- Carries torque between a customer's coupling or pulley, with a standard 5 mm bore, and a gear inside a small gearbox.
- Datum: the outer face of the outer bearing, positive toward the gear.
- Two ball bearings with 5 mm bores sit at 0 to 4 mm and 6.6 to 10.6 mm. At the datum only the inner ring, 6.8 mm outside, may be touched; the fixed outer ring begins at 9.6 mm diameter.
- The gear's 5 mm bore runs from 10.6 to 18.4 mm, and the shaft must not stick out of it. An M3 set screw in the gear bears on the shaft at 13.6 mm. The gear must be able to shift a little before it is locked.
- Outside: at least 35 mm free for the customer, reaching no further than -53 mm.
- Loads: 0.1 N·m at up to 3,000 rpm, with 10 N sideways at the free end or 30 N at -9.2 mm. A 50 N inward push must go into the outer bearing.
- Must not rust indoors.
- 3,000 a year.

Every bore on this shaft is 5 mm, so one diameter runs from end to end. I buy stainless 303 bar already ground to h6, drawn at 4.995 mm, and leave its surface alone. A lathe cuts the groove and the 0.3 mm end chamfers and parts it off at 60 mm; a mill then cuts the flat.

The groove, 4.8 mm across and 0.7 mm wide, takes a standard circlip just outside the bearing. It leaves room for a 0.5 mm shim, which passes the inward push to the inner ring and keeps the circlip's lugs off the outer one. Beyond the circlip 41.1 mm stays free.

The groove is also the weakest section under the end load: 10 × 41.8 / 10.9 = 38 MPa. As the shaft turns, this bending reverses every turn, so fatigue decides, not yield. With the handbook factor of 5 for a sharp circlip groove the peak is 5 × 38 = 190 MPa, against the 240 MPa or so that 303 endures: it holds, but not by far.

The flat is 1 mm deep and lies wholly inside the gear, so a burr from the screw stays below the bore. At 4 mm long against a 3 mm screw, it lets the gear shift before locking.

The part in FreeCAD (millimetres):

```python
"""Shaft. z runs from the free end toward the gear; the datum, the outer face of the outer bearing, is at z = 42.2."""

import FreeCAD as App
import Part
from FreeCAD import Vector

LEG_T = 9
BORE = 5
FLANGE_T = 0.8
SHIM_T = 0.5
SCREW_AT = 3  # from the gear's end face at the inner bearing
CLIP_T = 0.6
GROOVE_D = 4.8
GROOVE_W = 0.7
SHAFT_D = BORE - 0.005
SHAFT_L = 60
SHAFT_OUT = 43  # from the free end to the gearbox wall (the leg), which begins 0.8 past the datum
SHAFT_CHAMFER = 0.3
GROOVE_AT = SHAFT_OUT - FLANGE_T - SHIM_T - CLIP_T  # from the free end
FLAT_AT = SHAFT_OUT + LEG_T + FLANGE_T + SCREW_AT  # seat of the set screw
FLAT_L = 4  # longer than the screw is wide, so that the end play can be taken up
FLAT_R = 1.5  # from the axis

shaft = Part.makeCylinder(SHAFT_D / 2, SHAFT_L)
ends = [e for e in shaft.Edges if isinstance(e.Curve, Part.Circle)]
shaft = shaft.makeChamfer(SHAFT_CHAMFER, ends)

groove_pos = Vector(0, 0, GROOVE_AT)
groove = Part.makeCylinder(SHAFT_D, GROOVE_W, groove_pos).cut(
    Part.makeCylinder(GROOVE_D / 2, GROOVE_W, groove_pos)
)

flat = Part.makeBox(
    SHAFT_D, SHAFT_D, FLAT_L, Vector(FLAT_R, -SHAFT_D / 2, FLAT_AT - FLAT_L / 2)
)

result = shaft.cut(groove).cut(flat)
Part.show(result)
```
